- Carries and guides a plastic energy chain along a 6,000 mm track section. Similar troughs or open track follow at its ends.
- Chain: 150 mm wide, 50 mm high. The lower run lies 3 mm above the floor of this part. The upper run slides back over it at up to 0.5 m/s, its underside 53 mm above that floor.
- Datum: middle of the section, on the chain's centreline.
- Supports: five cross-members 100 mm wide, at 0, ±1,325 and ±2,650 mm.
- Chain's fixed end: two M6 screws at 2,225 mm along, ±52 mm across. The lower run leads from there toward the section's +3,000 mm end only.
- Glide bars: from -2,998 to 2,192 mm along, where no lower run lies beneath it, the upper run slides on two stainless bars, 40 mm wide and 6 mm thick. They are separate parts, welded to the insides of the walls with their tops 53 mm above the floor. The supply cables and hoses pass beneath them to the fixed end.
- A carriage passes 149 mm above the supports.
- Load: chain and cables, about 60 N per metre of each run.
- Grinding dust. 60 a year.

Two runs of chain have to stay in line, so the walls must reach past the upper one. Its top is 103 mm above the floor. A channel 110 mm high with 3 mm steel has walls of 107 mm inside, and still passes 39 mm under the carriage. At 160 mm wide it leaves 2 mm on each side of the chain.

The load is slight: 120 N/m over supports 1,325 mm apart. The 3 mm wall is there to be welded and walked into, not to carry. The trough is sawn from S355 channel to 5,996 mm, which leaves 2 mm at each end of the section for saw and weld errors.

Two 6.6 mm holes in the floor take the chain's fixed end. There are no other holes.

The model, in build123d:

```python
"""Trough middle."""

from build123d import *

CENTRE = [(0, 0)]


def grid(xs, ys):
    return [(x, y) for x in xs for y in ys]


def pair(middle, span):
    return middle - span / 2, middle + span / 2


def shifted(points, origins):
    return [(x + u, y + v) for u, v in origins for x, y in points]


def size(span):
    return span[1] - span[0]


CLEAR = {3: 3.4, 4: 4.5, 5: 5.5, 6: 6.6, 8: 9, 10: 11, 12: 13.5, 16: 17.5, 24: 25}
SHORT, LONG = 3000, 6000
TRACK_X = (-7730, 7270)
SECTIONS = [(TRACK_X[0] + SHORT / 2, SHORT), (TRACK_X[0] + SHORT + LONG / 2, LONG), (TRACK_X[1] - LONG / 2, LONG)]
TIE = 100
TIE_Z = 295
TROUGH = (160, 110, 3)  # its walls guide both runs of the chain
TROUGH_Z = TIE_Z + TIE / 2
CHAIN_TONGUE = 50
CHAIN_SCREWS = grid([-CHAIN_TONGUE / 2], pair(0, 104))
X_CHAIN_AT = (520, 100, TROUGH_Z + TROUGH[2])
XY = Plane.XY
CUT = Mode.SUBTRACT


def rod(d, z0, z1, points=CENTRE, plane=XY, mode=Mode.ADD):
    with Locations(*[plane.location * Pos(x, y, (z0 + z1) / 2) for x, y in points]):
        Cylinder(d / 2, abs(z1 - z0), mode=mode)


def bore(d, z0, z1, points=CENTRE, plane=XY):
    rod(d, z0, z1, points, plane, CUT)


def slab(xs, ys, zs, r=0, plane=XY, mode=Mode.ADD, points=CENTRE, taper=0):
    """A block between two values on each axis of the plane, its upright edges rounded by r."""
    with BuildSketch(plane.offset(zs[0])) as outline:
        with Locations(*shifted(points, [(sum(xs) / 2, sum(ys) / 2)])):
            RectangleRounded(size(xs), size(ys), r) if r else Rectangle(size(xs), size(ys))
    extrude(outline.sketch, amount=size(zs), taper=taper, mode=mode)


section = TROUGH
length = LONG - 4
screws = shifted(CHAIN_SCREWS, [(X_CHAIN_AT[0] - SECTIONS[1][0], 0)])

w, h, wall = section
with BuildPart() as piece:
    slab(pair(0, length), pair(0, w), (0, h))
    slab(pair(0, length), pair(0, w - 2 * wall), (wall, h), mode=CUT)
    if screws:
        bore(CLEAR[6], 0, wall, screws)

result = piece.part
```
